A household robot of about 3 kg drives on two of these tyres, over tiles, wood, short carpet and the edges of 5 mm door bars, and it must not mark the floor. The tyre sits on a nylon hub that is 53 mm in diameter at its inner face and 18 mm long, tapering by 1 degree a side toward its outer end. The axle's height fixes the rolling diameter at 67 mm. Measured outward from the hub's inner face, the wheel well leaves room from −0.5 to 20 mm, and up to 35 mm from the axle while the robot stands on its wheels. When it is lifted and the wheel's arm hangs fully down, the well's front edge is only 33.5 mm from the axle. Each tyre carries 15.5 N and passes on up to 0.9 N m. The yearly need is 120,000.

At stall the tyre passes on 0.9 / 0.0335 = 27 N, more than its grip on the floor, so it may slip on the floor but never on the hub. Thermoplastic elastomer moulded straight over the hub gives a seat over its whole surface and saves fitting and gluing a ring. It must be a grade made to bond to nylon (PA6), since the common ones don't stick to it.

The tyre is 19 mm wide. Its last millimetre laps over the hub's outer face down to a 50 mm opening, which keeps it from creeping inward; the bond holds it the other way. With the arm hanging fully down, the tyre's radius of 33.5 mm leaves no gap to the well's front edge, so it may brush there; the drive stops when a wheel drops, and a soft touch does no harm.

A centre rib 2.4 mm wide runs at the full 67 mm, so the wheel rolls evenly on hard floors. Beside it stand two rows of 26 blocks, about 2 mm high, which catch on carpet and on a bar's edge. The rows are staggered by half a pitch, so a block on one side covers the gap on the other. The mould parts on the centre rib, and each half draws its own row straight off.

The model, in CadQuery:

```python
"""Tyre. Two staggered rows of blocks beside a centre rib.
z runs outward along the axle; the hub's inner face is at z = 18.2."""

import cadquery as cq

DRAFT = 1
WHEEL_D = 67
WHEEL_W = 19
RIM_D = 53
TREAD_BLOCKS = 26
WHEEL_AT = 18.2
HUB_FACE = WHEEL_AT + WHEEL_W - 1

middle, base, half = WHEEL_AT + WHEEL_W / 2, WHEEL_D - 4, WHEEL_W / 2
row_w = half - 1.2

tread = (
    cq.Workplane("XY")
    .polarArray(base / 2, 0, 360, TREAD_BLOCKS)
    .rect(6, 4.6)
    .extrude(row_w)
    .intersect(cq.Workplane("XY").circle(WHEEL_D / 2 - 0.05).extrude(row_w))
    .union(cq.Workplane("XY").circle(base / 2).extrude(row_w))
)

rim_seat = (
    cq.Workplane("XY", origin=(0, 0, WHEEL_AT))
    .circle(RIM_D / 2)
    .extrude(HUB_FACE - WHEEL_AT, taper=DRAFT)
)
opening = (
    cq.Workplane("XY", origin=(0, 0, middle))
    .circle((RIM_D - 3) / 2)
    .extrude(half)
)

tyre = (
    cq.Workplane("XY", origin=(0, 0, middle - 1.2))
    .circle(WHEEL_D / 2)
    .extrude(2.4)
    .union(tread.translate((0, 0, middle + 1.2)))
    .union(
        tread.rotate((0, 0, 0), (0, 0, 1), 180 / TREAD_BLOCKS)
        .translate((0, 0, WHEEL_AT))
    )
    .cut(rim_seat)
    .cut(opening)
)

result = tyre
```
